- Housing of a hydraulic directional valve: a sliding spool inside it joins pump P and tank T to cylinder ports A and B.
- Datum: mounting face z = 0, x = 0 at P, y = 0 midway between the bolt rows.
- Subplate, ISO 4401-08-08, M12 bolts: P (0, -28.55), T (47.6, -28.55), A (23.8, 28.55), B (-23.8, 28.55), pilot supply X (59.5, 26.95), pilot drain Y (-35.7, -27.05).
- Spool: 32 mm, along x at y = 0, 12 mm travel each way; switching lands at x = ±23.8.
- Centring washers, 48 mm, seat at x = ±80 under 49 mm springs.
- Covers at x = ±95: 55 x 3 O-ring; M10 screws 25.5 mm sideways and 29.5 mm up or down from the spool axis.
- Pilot valve on top, ISO 4401-03-02: P (1.25, -10.4), T (1.25, 10.4), A (-7.55, 0), B (9.95, 0).
- 320 bar in P, A, B; 100 in T; 250 in pilot lines.
- 2,000 a year.

Five ring passages round one bore are slow to cut from solid, so the body is sand cast in ductile iron round a single core. The core forms galleries for T, A, P, B and T at 23.8 mm pitch, and a bridge that joins the two tank galleries above the bore.

The galleries are cast 12 mm wide. Grooves 14 mm wide and 37 mm across are then machined into them, because the control edges must be truer than a core can be placed. The bore is honed to 32 mm. Chambers of 51 mm clear the springs and leave the steps at ±80 for the washers.

Between gallery A and the flat side of the body, 14.5 mm of iron carries a mean hoop stress of 32 × 21.5 / 14.5 = 47 MPa.

Two cored ducts lead pilot oil to the ends of the spool. Straight 7 mm drillings, plugged at their mouths, join them and the lines from X and Y to the pilot valve. A boss gives the plug of line X its full thread, and a notch gives the slanted drain drilling a square start.

The model, in build123d:

```python
"""Main body."""

from math import dist, radians, sqrt, tan
from build123d import *

UP, DOWN, RIGHT, LEFT, BACK, FRONT = (0, 0, 1), (0, 0, -1), (1, 0, 0), (-1, 0, 0), (0, 1, 0), (0, -1, 0)
ON_END = (Align.CENTER, Align.CENTER, Align.MIN)
CUT = Mode.SUBTRACT
POINT = 140  # drill point angle
CAST_DRAFT = 1.5
STOCK = 3.5
NG25 = lambda x, y: (77 - x, y - 46.05)
BOLTS = [NG25(*p) for p in ((0, 0), (53.2, 0), (130.2, 0), (0, 92.1), (77, 92.1), (130.2, 92.1))]
PORTS = dict(P=NG25(77, 17.5), T=NG25(29.4, 17.5), A=NG25(53.2, 74.6), B=NG25(100.8, 74.6))
PORT_X, PORT_Y = NG25(17.5, 73), NG25(112.7, 19)
DOWELS = [NG25(94.5, -4.8), NG25(29.4, 92.1)]
BOLT_D, BOLT_SEAT_D, BOLT_SEAT_Z = 13.5, 20, 41
PORT_HOLE = dict(d=24, depth=30)
DOWEL_HOLE = dict(d=5.8, depth=11, ream=5.97, to=9)
NG6 = lambda x, y: (x - 20.25, 15.5 - y)
PILOT_SCREWS = [NG6(*p) for p in ((0, 0), (40.5, -0.75), (40.5, 31.75), (0, 31))]
PILOT_PORTS = dict(P=NG6(21.5, 25.9), T=NG6(21.5, 5.1), A=NG6(12.7, 15.5), B=NG6(30.2, 15.5))
PILOT_KEY, KEY_HOLE = NG6(33, 31.75), dict(d=4, depth=5)
M5_HOLE = dict(d=4.2, depth=13.5, tap=(5, 0.8), to=11)
PORT_RING = (27, 3)
DRAIN_RING = (19, 3)
COVER_RING = (55, 3)
SEAT = lambda ring, tight: dict(d=ring[0] + 2 * ring[1] - tight, depth=0.75 * ring[1])  # tight, so that the rings stay in while the joint is open
PORT_SEAT = SEAT(PORT_RING, 0.6)
DRAIN_SEAT = SEAT(DRAIN_RING, 0.6)
JOINT_SEAT = SEAT(COVER_RING, 0.6)
END_X, WALL_Y, TOP_Z, AXIS_Z, PAD_Z = 95, 36, 120.5, 45.5, 126
TOP_X, SHOULDER_ANGLE, EDGE_BEVEL = 66, 40, (6, 1.5)
PAD_X, PAD_Y, RIDGE_X, RIDGE_Z, RIDGE_Y = 41, 25, 82, 123, (12, 24)
FOOT_Y, FOOT_Z, FOOT_ROOT, FOOT_FRONT = 59, 45, (-73, 93), (-64, 86)
BULGE_FALL, CAST_R = 5, 3
NEAR_BULGES = [(-43, 10, 101), (36, 64.5, 100)]  # from x, to x, top
FAR_BULGES = [(-42, -12, 90), (12, 65, 90)]
BORE = 32
PITCH = PORTS["A"][0]
STEP_X = 80
CHAMBER_D = 51
CORE_D, CORE_END_D, CORE_END_X, PRINT_X = 27, 43, 82, 125
GALLERY_W, GALLERY_R, LOBE_R, LOBE_Z, GROOVE_W, GROOVE_D = 12, 21.5, 12, 27, 14, 37
BRIDGE_Y, BRIDGE_Z, BRIDGE_W, BRIDGE_H, TANK_SHIFT, TANK_TOP = 9, 83.5, 24, 19, 4, (4.5, 77, 17)
LINE_Z, CROSS_Z, SUPPLY_Y, SUPPLY_X, NOTCH_Y, BOSS_Y, BOSS_D = 114, 104, -12.5, 81, 31, 42, 17
DUCT, DUCT_W = [(85, 60), (85, 76), (71, 98), (71, 116)], 8
LINE_D, PLUG, PLUG_L, PLUG_SEAT_D = 7, (8, 1), 8, 12
RISER_HOLE, DRAIN_PLUG = dict(d=9, depth=CROSS_Z + 1), (10, 1)
SELECTOR = (6, 1)
SELECTOR_Z = 100
LINE_HOLE = lambda length: dict(d=LINE_D, depth=length, tap=PLUG, to=PLUG_L + 2)
DRAIN_WAY = (Vector(PORT_Y) - Vector(PILOT_PORTS["T"])).normalized()
DRAIN_MOUTH = Vector(*PORT_Y, CROSS_Z) + DRAIN_WAY * ((NOTCH_Y - PORT_Y[1]) / DRAIN_WAY.Y)
SIDE_LINES = [((PORT_X[0], BOSS_Y, CROSS_Z), FRONT, BOSS_Y - SUPPLY_Y),  # mouth, way, length: from X
              (tuple(DRAIN_MOUTH), tuple(DRAIN_WAY), round(dist(tuple(DRAIN_MOUTH)[:2], PORT_Y)))]  # to Y
END_LINES = [((-RIDGE_X, 0, LINE_Z), RIGHT, RIDGE_X + PILOT_PORTS["A"][0]),  # to the left chamber
             ((RIDGE_X, 0, LINE_Z), LEFT, RIDGE_X - PILOT_PORTS["B"][0]),  # to the right chamber
             ((SUPPLY_X, SUPPLY_Y, CROSS_Z), LEFT, SUPPLY_X - 2)]  # to pilot P
SELECTOR_HOLES = {port: dict(d=5, depth=SELECTOR_Z - z, tap=SELECTOR, to=9) for port, z in (("P", 62), ("T", 88))}
COVER_SCREWS = [(y, z) for y in (-25.5, 25.5) for z in (-29.5, 29.5)]
M10_HOLE = dict(d=8.5, depth=27, tap=(10, 1.5), to=24.5, flat=True)


def rod(d, start, end, mode=Mode.ADD):
    """A cylinder along z."""
    with Locations((0, 0, start)):
        Cylinder(d / 2, end - start, align=ON_END, mode=mode)


def hole(places, way, d, depth, tap=None, ream=None, to=0, flat=False):
    """Drilled holes; tapped or reamed as far as `to`."""
    with Locations(*[Plane(p, z_dir=way) for p in places]):
        rod(d, 0, depth, CUT)
        if to:
            rod(ream or tap[0], 0, to, CUT)
        if not flat:
            with Locations((0, 0, depth)):
                Cone(d / 2, 0, d / 2 / tan(radians(POINT / 2)), align=ON_END, mode=CUT)


def level(places, z):
    return [(x, y, z) for x, y in places]


def lug(root, front, y0, y1, mode=Mode.ADD):
    """A drafted lug from the rectangle root (x0, x1, z0, z1) at y0 to the rectangle front at y1."""
    x0, x1, z0, z1 = root
    with Locations((x0, y0, z0)):
        Wedge(x1 - x0, y1 - y0, z1 - z0, front[0] - x0, front[2] - z0, front[1] - x0, front[3] - z0, align=(Align.NONE,) * 3, mode=mode)


def gallery(x, width, *rounds):
    """A cored slab across the bore, wrapped round two circles (y, z, radius)."""
    (*a, ra), (*b, rb) = rounds
    way, sine = (Vector(b) - Vector(a)).normalized(), (ra - rb) / dist(a, b)
    sides = [way * sine + Vector(-way.Y, way.X) * s * sqrt(1 - sine**2) for s in (1, -1)]
    with BuildPart() as part:
        with BuildSketch(Plane.YZ.offset(x)):
            with BuildLine():
                ThreePointArc(Vector(a) + sides[0] * ra, Vector(a) - way * ra, Vector(a) + sides[1] * ra)
                ThreePointArc(Vector(b) + sides[0] * rb, Vector(b) + way * rb, Vector(b) + sides[1] * rb)
                for side in sides:
                    Line(Vector(a) + side * ra, Vector(b) + side * rb)
            make_face()
        extrude(amount=width / 2, both=True)
        fillet(part.edges().filter_by(Plane.YZ), width / 6)
    return part.part


def main_half(bulges):
    """Half of the casting, from the parting at y = 0 outward, with stock underneath, at the ends and on the pad."""
    end = END_X + STOCK
    shoulder = TOP_Z - (end - TOP_X) * tan(radians(SHOULDER_ANGLE))
    lean = lambda y: y * tan(radians(CAST_DRAFT))
    outline = lambda shape, y: [e for e in shape.edges().filter_by_position(Axis.Y, y - 0.01, y + 0.01) if e.center().Z > 0]
    with BuildPart() as foot:
        lug((*FOOT_ROOT, lean(WALL_Y) - STOCK, FOOT_Z), (*FOOT_FRONT, lean(FOOT_Y) - STOCK, FOOT_Z - 1), WALL_Y, FOOT_Y)
        for x0, x1, top in bulges:
            lug((x0, x1, LOBE_Z, top), (x0 + 1, x1 - 1, LOBE_Z, top - BULGE_FALL), WALL_Y, FOOT_Y)
        fillet([e for e in foot.edges() if WALL_Y + 1 < e.center().Y < FOOT_Y - 1 and e.center().Z > 0], CAST_R + 1)
        fillet(outline(foot, FOOT_Y), CAST_R)
    with BuildPart() as ridge:
        lug((-RIDGE_X, 0, AXIS_Z, RIDGE_Z), (lean(RIDGE_Y[0]) - RIDGE_X, 0, AXIS_Z, RIDGE_Z - lean(RIDGE_Y[0])), 0, RIDGE_Y[0])
        lug((0, RIDGE_X, AXIS_Z, RIDGE_Z), (0, RIDGE_X - lean(RIDGE_Y[1]), AXIS_Z, RIDGE_Z - lean(RIDGE_Y[1])), 0, RIDGE_Y[1])
        fillet([e for e in ridge.edges() if e.center().Y > 0.1 and e.center().Z > AXIS_Z + 1 and abs(e.center().X) > 1], CAST_R / 2)
    with BuildPart() as part:
        with BuildSketch(Plane.XZ):
            Polygon((-end, -STOCK), (end, -STOCK), (end, shoulder), (TOP_X, TOP_Z), (-TOP_X, TOP_Z), (-end, shoulder), align=None)
        extrude(amount=-WALL_Y, taper=CAST_DRAFT)
        wall = part.faces().sort_by(Axis.Y)[-1]
        chamfer(wall.edges().sort_by(Axis.Z)[-3:], *EDGE_BEVEL[::-1], reference=wall)
        fillet([e for e in part.edges() if e.center().Y > 1 and e.center().Z > shoulder], CAST_R)
        rim = part.edges()
        add(foot.part)
        fillet([e for e in outline(part, WALL_Y) if min(e.center().sub(r.center()).length for r in rim) > 0.1], CAST_R - 0.5)
        add(ridge.part)
        lug((-PAD_X, PAD_X, AXIS_Z, PAD_Z + STOCK), (lean(PAD_Y) - PAD_X, PAD_X - lean(PAD_Y), AXIS_Z, PAD_Z + STOCK - lean(PAD_Y)), 0, PAD_Y)
        fillet([e for e in outline(part, PAD_Y) if e.center().Z < TOP_Z], CAST_R - 1)
    return part.part


def main_casting():
    x, deep = DRAIN_MOUTH.X + WALL_Y - NOTCH_Y, 2 * (WALL_Y - NOTCH_Y)
    with BuildPart() as part:
        add([main_half(NEAR_BULGES).mirror(Plane.XZ), main_half(FAR_BULGES)])
        with Locations(Plane((PORT_X[0], WALL_Y - 2, CROSS_Z), z_dir=BACK)):  # a boss gives the plug of line X its full thread
            Cone(BOSS_D / 2 + 0.5, BOSS_D / 2, BOSS_Y - WALL_Y + 2, align=ON_END)
        # a notch gives the slanted drain drilling a square start
        lug((x - 0.5, x + 0.5, CROSS_Z - 6, CROSS_Z + 6), (x - deep - 0.5, x + deep + 0.5, CROSS_Z - 8, CROSS_Z + 8), WALL_Y - deep + 0.5, WALL_Y + 0.5, CUT)
    return part.part


def main_core():
    """Rough bore, galleries T, A, P, B, T, the tank bridge and the two pilot ducts."""
    ring = (0, AXIS_Z, GALLERY_R)
    with BuildPart() as part:
        with Locations(Plane((0, 0, AXIS_Z), z_dir=RIGHT)):
            rod(CORE_D, -CORE_END_X, CORE_END_X)
            rod(CORE_END_D, CORE_END_X, PRINT_X)
            rod(CORE_END_D, -PRINT_X, -CORE_END_X)
        for x, y in PORTS.values():
            add(gallery(x, GALLERY_W, ring, (y, LOBE_Z, LOBE_R)))
        for side in (1, -1):  # the tank galleries are wider on the side away from the risers X and Y
            add(gallery(2 * side * PITCH, GALLERY_W, (-side * TANK_SHIFT, AXIS_Z, GALLERY_R + TANK_SHIFT), TANK_TOP))
        with BuildSketch(Plane.YZ):
            with Locations((BRIDGE_Y, BRIDGE_Z)):
                RectangleRounded(BRIDGE_W, BRIDGE_H, 5)
        extrude(amount=2 * PITCH + GALLERY_W / 4, both=True)
        with BuildSketch(Plane.XZ):
            Polygon(*[(x + DUCT_W / 2, z) for x, z in DUCT], *[(x - DUCT_W / 2, z) for x, z in DUCT[::-1]], align=None)
            mirror(about=Plane.YZ)
        extrude(amount=DUCT_W / 2, both=True)
    return part.part


with BuildPart() as part:
    add(main_casting())
    Box(2 * END_X, 4 * FOOT_Y, PAD_Z, align=ON_END, mode=Mode.INTERSECT)
    add(main_core(), mode=CUT)
    with Locations(Plane((0, 0, AXIS_Z), z_dir=RIGHT)):
        rod(BORE, -END_X, END_X, CUT)
        for k in range(-2, 3):  # control edges
            rod(GROOVE_D, k * PITCH - GROOVE_W / 2, k * PITCH + GROOVE_W / 2, CUT)
    for x, way in ((END_X, LEFT), (-END_X, RIGHT)):
        hole([(x, 0, AXIS_Z)], way, CHAMBER_D, END_X - STEP_X, flat=True)
        hole([(x, 0, AXIS_Z)], way, **JOINT_SEAT, flat=True)
        hole([(x, y, AXIS_Z + z) for y, z in COVER_SCREWS], way, **M10_HOLE)
    # underside
    hole(level(BOLTS, 0), UP, BOLT_D, BOLT_SEAT_Z, flat=True)
    hole(level(BOLTS, BOLT_SEAT_Z), UP, BOLT_SEAT_D, PAD_Z, flat=True)
    hole(level(PORTS.values(), 0), UP, **PORT_HOLE)
    hole(level(PORTS.values(), 0), UP, **PORT_SEAT, flat=True)
    hole(level([PORT_X], 0), UP, **RISER_HOLE)
    hole(level([PORT_Y], 0), UP, **RISER_HOLE, tap=DRAIN_PLUG, to=PLUG_L + 6)
    hole(level([PORT_X, PORT_Y], 0), UP, **DRAIN_SEAT, flat=True)
    hole(level(DOWELS, 0), UP, **DOWEL_HOLE)
    # pad
    hole(level(PILOT_SCREWS, PAD_Z), DOWN, **M5_HOLE)
    hole(level([PILOT_KEY], PAD_Z), DOWN, **KEY_HOLE)
    for port, place in PILOT_PORTS.items():
        hole(level([place], PAD_Z), DOWN, LINE_D, PAD_Z - (SELECTOR_Z if port in SELECTOR_HOLES else LINE_Z - 1))
    for port, sizes in SELECTOR_HOLES.items():
        hole(level([PILOT_PORTS[port]], SELECTOR_Z), DOWN, **sizes)
    # pilot drillings, plugged at their mouths
    hole([END_LINES[2][0]], RIGHT, PLUG_SEAT_D, END_X - SUPPLY_X, flat=True)
    for mouth, way, length in END_LINES + SIDE_LINES:
        hole([mouth], way, **LINE_HOLE(length))

result = part.part
```
